An AGV backs onto its charger and touches it with two copper contacts. Please design what carries those contacts and keeps them off the steel chassis.

Datum: the floor plate's upper face, its straight rear edge, and the centreline. Each contact is a 1.5 mm copper strip, 50 wide, centred 35 mm from the centreline. It lies flat on your part, held by two M4 screws 26 mm apart, 11.1 mm ahead of the edge, then turns down behind the edge and ends 10 mm below its own underside. Its lower end must stay at least 2 mm above the plate's upper face. The plate has M5 threads 68 mm each side of the centreline, also 11.1 mm ahead of the edge.

The charger gives 29.2 V and 20 A, and pushes with 20 N on each contact, 8 mm above the plate. You have 30 mm of depth from the edge. The contacts wear and get replaced. 200 a year.

It has to insulate, stay stiff and drill cleanly, so I use acetal bar, sawn to 150 mm and drilled in a jig. At 200 a year a moulding tool would not pay for so plain a block.

The height of 12.7 mm follows from the contacts: their 10 mm lips then end 2.7 mm above the plate. The depth is 22.2 mm, which puts both rows of screws on the block's middle line and leaves room in the 30 mm.

Contacts that are changed often would wear out threads cut in plastic. Four holes, 10 mm deep, are for M4 threaded inserts 8 mm long, set hot, and 2.7 mm of acetal stays between each hole and the steel. The holes are 5.6 mm wide, which the usual M4 insert needs: 5 mm would be 0.6 mm too tight. Two 5.5 mm through holes at ±68 mm take the M5 screws. Their 8.5 mm heads stay 3.7 mm away from the live copper.

The part in FreeCAD (millimetres):

```python
"""Charging block. z = 0 is the floor plate's upper face; y = 0 is the block's middle line, 11.1 mm ahead of the plate's rear edge."""

import FreeCAD as App
import Part
from FreeCAD import Vector

BOTH = (1, -1)
CLEAR = {3: 3.4, 4: 4.5, 5: 5.5, 6: 6.6, 8: 9}
BLOCK, BLOCK_SCREW_X, INSERT_D, INSERT_L = (150, 22.225, 12.7), 68, 5.6, 8
CONTACT_X = 35
CONTACT_SCREWS = 26
CONTACT_HOLES = [(s * CONTACT_X + k * CONTACT_SCREWS / 2, 0) for s in BOTH for k in BOTH]

block = Part.makeBox(*BLOCK, Vector(-BLOCK[0] / 2, -BLOCK[1] / 2, 0))
holes = [Part.makeCylinder(CLEAR[5] / 2, BLOCK[2] + 2, Vector(s * BLOCK_SCREW_X, 0, -1)) for s in BOTH]
depth = INSERT_L + 2
holes += [Part.makeCylinder(INSERT_D / 2, depth + 1, Vector(x, y, BLOCK[2] - depth)) for x, y in CONTACT_HOLES]
block = block.cut(holes)

result = block
Part.show(result)
```
